A polished stainless sleeve, 27.96 mm across, carries the moving electrode of a vacuum capacitor and needs a guide near its lower end, working in clean water at 5 to 80 °C. The guide sits in a stainless tube on a ledge of 30 mm bore, in a seat of 32 mm H6 that is 12 mm long; it has to arrive from above through a 32.5 mm bore with the sleeve already in place, and at the sleeve's lowest setting the lower edge of its water holes comes to 14 mm above the ledge. The sleeve slides 46 mm without turning and is trimmed all day, a second guide about 138 mm higher may lie 0.1 mm off line, no thrust acts here, and 300 are needed a year.

Stainless sliding on stainless would gall, so the guide is a plain bronze bush, turned from bar, that runs in the water.

- **Outside:** 32.04 mm gives 0.04 mm of interference in the seat. The press fit holds it without screws or adhesive in the water, and it still passes the 32.5 mm bore on its way down.
- **Bore:** made at 28.05 mm, 0.09 mm over the sleeve. Pressing closes it by about 0.03 mm, as the tube gives a little too, and leaves about 0.06 mm to run in.
- **Length:** 12 mm fills the seat and stays 2 mm below the sleeve's water holes. Between the chamfers, the play allows 0.06 / 11 = 5.5 mrad of tilt, and the two guides need only 0.1 / 138 = 0.7 mrad.
- **Edges:** 0.5 mm chamfers at both ends lead the bush into its seat and over the sleeve, and it can go in either way up.

The part in build123d (millimetres):

```python
"""Lower bush. Pressed in over the sleeve after the bake; that closes its bore to a running fit."""

from build123d import *

SLIP = 0.05
TIGHT = 0.04
BREAK = 0.5
LOWER_BUSH_D = 32
LOWER_BUSH_H = 12
SLEEVE_D = 28
CUT = Mode.SUBTRACT


def ring(outer, inner, z, height, mode=Mode.ADD):
    """Extrudes a ring, or a disc if inner is 0, upward from z."""
    with BuildSketch(Plane.XY.offset(z)) as plan:
        Circle(outer / 2)
        if inner:
            Circle(inner / 2, mode=CUT)
    extrude(plan.sketch, height, mode=mode)


with BuildPart() as p:
    ring(LOWER_BUSH_D + TIGHT, SLEEVE_D + SLIP, 0, LOWER_BUSH_H)
    chamfer(p.edges().filter_by(GeomType.CIRCLE), BREAK)

result = p.part
```
